- Closes the top of a pallet stacker's support leg, which runs under a fork and stands on a rocking pair of wheels.
- Datum: rear face of the chassis block at the leg's root, the leg's centre line, the floor. The block's top is at 75 mm.
- Below it: two upright steel bars, 20 thick and 130 over both, from 0 to 1,020, tops at 70. A nose block continues to 1,070, each flank slanting in at 30°.
- Wheels: 74 diameter, 70 wide, axles at 660 and 790, 37 above the floor.
- Their side plates are 8 thick, 73 apart inside, tops at 63. Something must stop their rocking at about 6°.
- The lowered fork's underside is at 82.
- The wheels push the leg up with 7.6 kN at 725.
- Indoors, with knocks from pallets. 600 a year.

The top is in compression whenever the leg carries a load, so I use S355, laser cut from 5 mm plate. It lies on the bars from 70 to 75 mm, flush with the root block and 7 mm below the fork. Its outline follows bars and nose.

The wheels' tops, at 74 mm, would hit it. One window, 214 × 74 mm, frees both wheels, with 2 mm at each side and 5 mm beyond each end.

The strips left beside the window are 28 mm wide. They cover the 20 mm bars and reach 8 mm further in, over the wheels' side plates. Those plates touch after rising 7 mm, which is asin(7/65) = 6.2° of rocking, so the plate is also the stop. A wheel's top is then at 81 mm, just under the fork.

The edges are broken by 0.25 mm, because hands reach them.

CAD program (OpenSCAD, mm):

```openscad
// Leg top. z = 0 is its underside, 70 above the floor. YOKE_X, LEG_END and BOGIE_X count from the stacker's front, where the datum face is at 470.

$fn = 96;

BREAK = 0.25;  // chamfer on the cut edges that a hand meets, where the piece is too large to tumble
YOKE_X = [335, 470];
LEG_WIDE = 130;
LEG_TOP_T = 5;
LEG_END = 1540;
LEG_NOSE = 50;
NOSE_SLANT = 30;
BOGIE_X = 1195;
BOGIE_BASE = 130;
WHEEL_D = 74;
WHEEL_WIDE = 70;

LEG_LONG = LEG_END - YOKE_X[1];
WINDOW = [BOGIE_BASE + WHEEL_D + 10, WHEEL_WIDE + 4];
WINDOW_R = 3;
eps = 0.01;

function leg_nose_plan(start) = [
    [start, -LEG_WIDE / 2],
    [start + LEG_NOSE, -LEG_WIDE / 2 + LEG_NOSE * tan(NOSE_SLANT)],
    [start + LEG_NOSE, LEG_WIDE / 2 - LEG_NOSE * tan(NOSE_SLANT)],
    [start, LEG_WIDE / 2]
];

module leg_plan() {
    polygon(concat([[0, -LEG_WIDE / 2]], leg_nose_plan(LEG_LONG - LEG_NOSE), [[0, LEG_WIDE / 2]]));
}

// The plate, with its rims and its two square corners chamfered
module plate() {
    hull() {
        linear_extrude(LEG_TOP_T)
            offset(delta = -BREAK) leg_plan();
        translate([0, 0, BREAK])
            linear_extrude(LEG_TOP_T - 2 * BREAK)
                difference() {
                    leg_plan();
                    for (y = [-LEG_WIDE / 2, LEG_WIDE / 2])
                        translate([0, y]) rotate(45) square(BREAK * sqrt(2), center = true);
                }
    }
}

module window_plan(grow = 0) {
    offset(r = WINDOW_R + grow)
        square([WINDOW[0] - 2 * WINDOW_R, WINDOW[1] - 2 * WINDOW_R], center = true);
}

// The wheels' window, centred on the plate's thickness and flared at both faces
module window() {
    linear_extrude(LEG_TOP_T + 2 * eps, center = true) window_plan();
    for (side = [0, 1])
        mirror([0, 0, side])
            hull() {
                translate([0, 0, LEG_TOP_T / 2 - BREAK - eps])
                    linear_extrude(eps) window_plan();
                translate([0, 0, LEG_TOP_T / 2 + eps])
                    linear_extrude(eps) window_plan(BREAK + eps);
            }
}

difference() {
    plate();
    translate([BOGIE_X - YOKE_X[1], 0, LEG_TOP_T / 2]) window();
}
```
